Water-based glue at 6 bar enters a needle valve through this body, which is taken apart for cleaning and needed 200 times a year. Heights count from its lower face on the needle's axis: the nozzle screws in from below with an M10x1 thread between 2 and 7 mm, and seals below that with an 8 x 1.5 O-ring on a neck of 8.4 mm; the next piece sits on top at 26 mm, with a pilot 9.94 mm wide and 2 mm long that holds down a 4 x 1.5 O-ring round the 4 mm needle. Two M3 screws pass from bottom to top at (7.5, 7.5) and (-7.5, -7.5) mm, and the glue elbow, M8 with 6 mm of thread, comes in from the right at 14.5 mm.

Wet glue and frequent cleaning call for stainless steel, and 303 machines easily. All the bores are short and run in two directions, so I mill the body from a block 22 mm square and 26 mm high.

The elbow sets the width: from the side to the 9 mm chamber there are 6.5 mm, enough for its 6 mm of thread. The same square leaves 1.8 mm outside the M3 holes.

The chamber is 20 mm deep. Round the needle it leaves about 51 mm² for the glue, more than a hose of 6 mm bore. Above it, 2 mm of metal carries the needle's seal in a 6.4 mm bore, which squeezes the ring by a fifth. The pilot's recess is 2.3 mm deep, so the upper piece bears on its shoulder and not on its pilot.

The nozzle's seal enters a 10.8 mm bore over a 20° lead-in, so that it isn't cut when the nozzle is changed.

The part in CadQuery (millimetres):

```python
"""Wet body. Heights count from the nozzle's tip, so the lower face lies at z = 27. The yoke is the piece that sits on top."""

import math
import cadquery as cq

PITCH = {3: 0.5, 4: 0.7, 5: 0.8, 6: 1, 8: 1.25, 10: 1, 16: 2}  # M10 is fine
CLEAR = {3: 3.4, 4: 4.5, 5: 5.5, 6: 6.6, 8: 9}
LEAD_IN = 0.5
VALVE_W = 22
WET_Z = 27
YOKE_Z = 53
STEM_BORE = 4.2
PILOT_D = 10
PILOT_H = 2
GLAND_D = 6.4
PILOT_DEEP = PILOT_H + 0.3  # the yoke bears on its shoulders only
TIES = [(7.5, 7.5), (-7.5, -7.5)]
GLUE_PORT_Z = 41.5
GLUE_PORT = 8
NOZZLE_SEAL = (10.8, 2)
NOZZLE_THREAD = 9
CHAMBER_DEEP = 20
SEAL_LEAD, SEAL_LEAD_ANGLE = 0.8, 20  # lead-in for the nozzle's O-ring, ISO 3601-2


def turned(points):
    """A body of revolution about z, from (radius, z) points."""
    return cq.Workplane("XZ").polyline(points).close().revolve(360, (0, 0), (0, 1))


body = (
    cq.Workplane("XY", origin=(0, 0, WET_Z))
    .box(VALVE_W, VALVE_W, YOKE_Z - WET_Z, centered=(True, True, False))
    .edges("|Z")
    .fillet(2.5)
)

r = NOZZLE_SEAL[0] / 2
chamber_r = (10 - PITCH[10]) / 2
nozzle_bore = turned([
    (0, WET_Z),
    (r + SEAL_LEAD * math.tan(math.radians(SEAL_LEAD_ANGLE)), WET_Z),
    (r, WET_Z + SEAL_LEAD),
    (r, WET_Z + NOZZLE_SEAL[1]),
    (10 / 2, WET_Z + NOZZLE_SEAL[1]),
    (10 / 2, WET_Z + NOZZLE_THREAD),
    (chamber_r, WET_Z + NOZZLE_THREAD),
    (chamber_r, WET_Z + CHAMBER_DEEP),
    (0, WET_Z + CHAMBER_DEEP),
])

# A recess for the yoke's pilot, and behind it the seat of the needle's O-ring.
stem_gland = turned([
    (0, YOKE_Z),
    (PILOT_D / 2 + LEAD_IN, YOKE_Z),
    (PILOT_D / 2, YOKE_Z - LEAD_IN),
    (PILOT_D / 2, YOKE_Z - PILOT_DEEP),
    (GLAND_D / 2, YOKE_Z - PILOT_DEEP),
    (GLAND_D / 2, YOKE_Z - PILOT_H - 2),
    (0, YOKE_Z - PILOT_H - 2),
])

stem_bore = cq.Workplane("XY", origin=(0, 0, WET_Z)).circle(STEM_BORE / 2).extrude(YOKE_Z - WET_Z)
ties = (
    cq.Workplane("XY", origin=(0, 0, WET_Z))
    .pushPoints(TIES)
    .circle(CLEAR[3] / 2)
    .extrude(YOKE_Z - WET_Z)
)
glue_port = cq.Workplane("YZ", origin=(0, 0, GLUE_PORT_Z)).circle(GLUE_PORT / 2).extrude(VALVE_W / 2)

result = body.cut(nozzle_bore).cut(stem_bore).cut(stem_gland).cut(ties).cut(glue_port)
```
